Three of these wheels roll between a sun of 24 teeth and a fixed ring of 72, module 0.8 and 20 degrees, and carry the gearbox's torque; 4,500 are needed a year. Each turns 19.2 mm from the sun's axis on an 8 × 11 × 13 needle cage, whose rollers run directly in the wheel, between two thrust washers 13 mm apart. At worst about 650 N acts at each mesh, reversing, with 1,300 N on the needles, at up to 1,900 rpm in grease; the sun is pushed in endwise at assembly, and each mesh may have about 0.04 mm of play.

The centre distance leaves 24 teeth, 20.8 mm across the tips. The wheel is a gear outside and a bearing race inside, and both need a hard skin, so it is 16MnCr5, hobbed and case hardened.

Under the tooth roots 3.1 mm of rim remains round the bore, 1.7 times the tooth's depth, so the rim backs the teeth well. The bore is 11.01 mm, which gives the needles 0.01 mm of play. It is only honed after hardening, since deeper grinding would eat into the case that the rollers need.

The width is 12.8 mm, 0.2 less than the room between the washers, and the end faces are ground. Both ends of the teeth have a 0.45 mm chamfer, so the sun slides into mesh from either side and the wheel can be fitted either way round.

CAD program (build123d, mm):

```python
"""Planet."""

from math import acos, cos, hypot, pi, radians, sin, tan
from build123d import *

LOOSE = 0.1
NEEDLE_PLAY = 0.01
MODULE, PRESSURE_ANGLE, DEDENDUM, BACKLASH = 0.8, 20, 1.25, 0.04
PLANET_TEETH = 24
PLANET_W = 12.8
PLANET_BORE = 11
PLANET_CHAMFER = 0.2
TOOTH_LEAD = 0.5  # chamfer on a blank 0.05 beyond the tips all round: leaves 0.45 on the ends of the teeth, which slide into mesh


def broken(corners):
    """Corners (diameter, z) of a turned outline; a third number chamfers that corner."""
    points = []
    for k, (d, z, *size) in enumerate(corners):
        if not size:
            points.append((d, z))
            continue
        for d2, z2, *_ in (corners[k - 1], corners[(k + 1) % len(corners)]):
            share = size[0] / hypot((d2 - d) / 2, z2 - z)
            points.append((d + (d2 - d) * share, z + (z2 - z) * share))
    return points


def section(*corners):
    """Half section of a turned piece, to be revolved about Z."""
    with BuildSketch(Plane.XZ) as half:
        Polygon(*[(d / 2, z) for d, z in broken(corners)], align=None)
    return half.sketch


def rims(piece, d):
    """The round edges of that diameter."""
    return piece.edges().filter_by(GeomType.CIRCLE).filter_by(lambda edge: abs(2 * edge.radius - d) < 0.001)


def polar(r, angle):
    return r * cos(angle), r * sin(angle)


def flank(teeth, inner, outer, thinning, count=3):
    """Points (radius, angle from the tooth's middle) on an involute flank."""
    pitch = MODULE * teeth / 2
    base = pitch * cos(radians(PRESSURE_ANGLE))
    involute = lambda r: tan(acos(base / r)) - acos(base / r)
    start = max(inner, base)
    radii = [start + (outer - start) * (k / (count - 1)) ** 1.5 for k in range(count)]
    return [(r, (pi * MODULE / 2 - thinning) / (2 * pitch) + involute(pitch) - involute(r)) for r in radii]


def spur_outline(teeth):
    """An external gear with a tooth on +X and round roots."""
    pitch, step = MODULE * teeth / 2, 2 * pi / teeth
    root, side = pitch - DEDENDUM * MODULE, flank(teeth, 0, pitch + MODULE, BACKLASH / 2)
    with BuildSketch() as gear:
        with BuildLine():
            for k in range(teeth):
                rise, fall = ([polar(r, k * step + way * a) for r, a in side] for way in (-1, 1))
                ThreePointArc(*rise)
                ThreePointArc(rise[-1], polar(side[-1][0], k * step), fall[-1])
                ThreePointArc(*fall)
                ThreePointArc(fall[0], polar(root, (k + 0.5) * step), polar(side[0][0], (k + 1) * step - side[0][1]))
        make_face()
    return gear.sketch


def spur_gear(teeth, width):
    """Teeth with a lead-in at both ends."""
    blank = MODULE * (teeth + 2) + LOOSE
    with BuildPart() as gear:
        extrude(spur_outline(teeth), width)
        revolve(section((0, 0), (blank, 0, TOOTH_LEAD), (blank, width, TOOTH_LEAD), (0, width)), Axis.Z, mode=Mode.INTERSECT)
    return gear.part


bore = PLANET_BORE + NEEDLE_PLAY
with BuildPart() as planet:
    add(spur_gear(PLANET_TEETH, PLANET_W))
    Hole(bore / 2)
    chamfer(rims(planet, bore), PLANET_CHAMFER)

result = planet.part
```
